This conductor takes 125 A, continuously, from a plug contact to a fuse jaw in the middle pole of a switch.

Depth d from the board's face, height z from the lower end, x from the middle; all mm.
- The plug contact's seat, 12 high, is centred at z 136.5 and lies at d 1.5, behind the conductor. It is welded on.
- The jaw's foot, 8 high, is centred at z 162.75 and stands on the conductor at d 14. It is welded on too.
- A clip 6 high hugs the jaw and passes behind the conductor: 10.6 clear between its legs and bends where the conductor passes, its back 4.7 behind the jaw's foot.
- Side room: x ±6.9.
- Aim for about 3.5 A/mm², and no more than 4.5 at short necks.
- Contact faces must not tarnish. 40,000 a year.

125 A at 3.5 A/mm² asks for 36 mm². A strip 12 x 3 mm gives exactly that and leaves 0.9 mm to each side wall. ETP copper makes the most of the little room; hard strip runs through a progressive die and is silvered after welding.

The two seats differ by 12.5 mm in depth, front of one to back of the other. The strip lies flat from z 130.5, ramps forward between z 147 and 153, and lies flat again to z 166.75, so both welds get a flat face. Inside bend radii are 2.4 mm, 0.8 of the thickness.

At the jaw the strip narrows to 10 mm to pass between the clip's legs with 0.3 mm a side. That neck has 30 mm², 4.2 A/mm², and is only 7 mm long. The whole track loses about 0.3 W.

CAD program (CadQuery, mm):

```python
"""Supply track middle. X is the depth d, Y the height z, and Z runs across the width, from the middle."""

import math

import cadquery as cq

WIDTH = 49.5
HEIGHT = 174.5
HALF = WIDTH / 2
WALL = 1.5
UPPER_Z = 130
UPPER_BLADE = 24
CLIPS_APART = 57.5
RIM_D = 56.5
TRACK_T = 3
TRACK_R = 2.4
JAW_W = 8
JAW_DROP = 10
PAD = 10
MID = UPPER_BLADE - JAW_DROP
JAW_OUT = (CLIPS_APART + JAW_W) / 2
CLIP_W = 6
PLUG_W = 12
PITCH = 4.5
BOARD_Z = 94.5
BAR_CENTRES = 42
PLUGS = [(-3 * PITCH, BOARD_Z - BAR_CENTRES), (0, BOARD_Z + BAR_CENTRES), (3 * PITCH, BOARD_Z)]

JAW_END = JAW_OUT + JAW_W / 2
CLIP_IN = JAW_OUT - CLIP_W / 2 - 0.1
LOW = WALL + TRACK_T / 2
LOAD_MID = MID - TRACK_T / 2
SUPPLY_MIDDLE = [(LOW, PLUGS[1][1] - PLUG_W / 2), (LOW, 147), (LOAD_MID, 153), (LOAD_MID, UPPER_Z + JAW_END)]

# A bent strip with its centre line in XY and its width along Z.
(x0, y0), (_, y1), (x1, y2), (_, y3) = SUPPLY_MIDDLE
half_t = TRACK_T / 2
mitre = half_t * math.tan(math.atan2(x1 - x0, y2 - y1) / 2)
left = [(x0 - half_t, y0), (x0 - half_t, y1 + mitre), (x1 - half_t, y2 + mitre), (x1 - half_t, y3)]
right = [(x0 + half_t, y0), (x0 + half_t, y1 - mitre), (x1 + half_t, y2 - mitre), (x1 + half_t, y3)]


def corners(a, b):
    return cq.selectors.NearestToPointSelector((*a, 0)) + cq.selectors.NearestToPointSelector((*b, 0))


bar = (
    cq.Workplane("XY")
    .polyline(left + right[::-1])
    .close()
    .extrude(PLUG_W / 2, both=True)
    .edges(corners(right[1], left[2]))
    .fillet(TRACK_R)
    .edges(corners(left[1], right[2]))
    .fillet(TRACK_R + TRACK_T)
)

notch = (
    cq.Workplane("XY")
    .box(RIM_D, HEIGHT - UPPER_Z - CLIP_IN, HALF - PAD / 2, centered=False)
    .translate((0, UPPER_Z + CLIP_IN, PAD / 2))
)
bar = bar.cut(notch).cut(notch.mirror("XY"))

result = bar
```
